Two cameras and a microphone look forward from the top of a robot's screen. They need a common housing that adds little height: 25 mm at most.

Datum: middle of the screen frame's top face, in the plane of the frame's front; y rearward.
- Cameras: 13 mm across, 18 mm long, leads at the back. Microphone: 10 mm across, same length. All are glued in from the front.
- Frame top: front edge rounded to 5 mm, then flat to y = 26, where a rear cover carries on flush to y = 30 and falls away. Pilot holes for 2.9 x 13 mm tapping screws at x = ±72, y = 12, right through the 6.75 mm of plastic there; the screen lies 1.5 mm below.
- Lead opening in the frame: x ±62, y 20 to 26.
- The head nods and turns; the lenses must not shift.
- Wiped daily, indoors. 100 a year.

The 13 mm cameras set the height. Bores of 13.2 mm in a strip 18 mm high leave 2.4 mm above and below. Each bore is 18 mm deep and ends at a shoulder with a smaller hole for the leads, so every lens sits at the same depth.

Behind the bores an open-bottomed chamber, 124 mm wide, stands over the frame's lead opening, so no cable shows. It decides the 31 mm depth: bores, chamber and a 3 mm rear wall.

The strip is 160 mm wide, to reach past the screws at ±72. Their heads sink 11.5 mm into it, leaving a 6.5 mm web; a 13 mm screw then bites 6.5 mm into the frame and stops 0.25 mm short of the pilot hole's end, 1.75 mm above the screen.

Hidden chamber and cross bores suit powder printing in PA12. Edges are rounded to 2 mm, and it is painted for wiping. A flat underside would leave a groove over the frame's rounded front edge, 2 mm high at the face and 4 mm deep, where a cloth doesn't reach. So the underside comes down in a lip that follows that rounding: by 1.6 mm at the face, running out to nothing at y = 4.7. The lip has 0.3 mm of play before the rounding, so that the strip sits on the frame's flat and the lenses don't tip; the joint left at the face is under 0.4 mm high.

The part in CadQuery (millimetres):

```python
"""Camera pod. The brief's datum lies at y = -110, z = 173 here; the axes run the same way, with z up."""

import cadquery as cq

WALL, EDGE_R, LIP_PLAY = 3, 5, 0.3  # EDGE_R: the frame's front edge; LIP_PLAY: between that rounding and the pod's lip
HEAD_Z = (-115, 173)
HEAD_Y = (-110, -84, -64)
CAMERA_POD, CAMERAS, CAMERA, MICROPHONE_X, MICROPHONE_D, POD_SCREWS, POD_WEB = (160, 31, 18), (-45, 12), (13, 18), 50, 10, (-72, 72), 6.5

LENS_Z, POD_SCREW_Y = HEAD_Z[1] + CAMERA_POD[2] / 2, HEAD_Y[0] + 12

wide, deep, high = CAMERA_POD
face, top = HEAD_Y[0] + 1, HEAD_Z[1] + high

# moved forward by the play; it shapes the pod's underside
frame_top = (
    cq.Workplane("XY", origin=(0, HEAD_Y[0] - LIP_PLAY, HEAD_Z[1] - 2 * EDGE_R))
    .box(2 * wide, deep + 2 + LIP_PLAY, 2 * EDGE_R, centered=(True, False, False))
    .edges(">Z and <Y")
    .fillet(EDGE_R)
)
pocket = cq.Workplane("XY", origin=(0, face + CAMERA[1] + 1, HEAD_Z[1])).box(
    2 * (POD_SCREWS[1] - 10), deep - WALL - CAMERA[1] - 1, high - 2, centered=(True, False, False)
)

pod = (
    cq.Workplane("XY", origin=(0, face, HEAD_Z[1] - EDGE_R))
    .box(wide, deep, high + EDGE_R, centered=(True, False, False))
    .edges("|Z or >Z")
    .fillet(2)
    .cut(frame_top)  # leaves a lip over the frame's rounded edge
    .cut(pocket)
)

front = cq.Workplane("XZ", origin=(0, face, LENS_Z))
for points, d in [([(x, 0) for x in CAMERAS], CAMERA[0]), ([(MICROPHONE_X, 0)], MICROPHONE_D)]:
    pod = pod.copyWorkplane(front).pushPoints(points).cskHole(d + 0.2, d + 1, 90, depth=CAMERA[1])
    pod = pod.copyWorkplane(front).pushPoints(points).hole(d - 3, CAMERA[1] + 2)

pod = (
    pod.copyWorkplane(cq.Workplane("XY", origin=(0, POD_SCREW_Y, top)))
    .pushPoints([(x, 0) for x in POD_SCREWS])
    .cboreHole(3.2, 6.5, high - POD_WEB)
)

result = pod
```
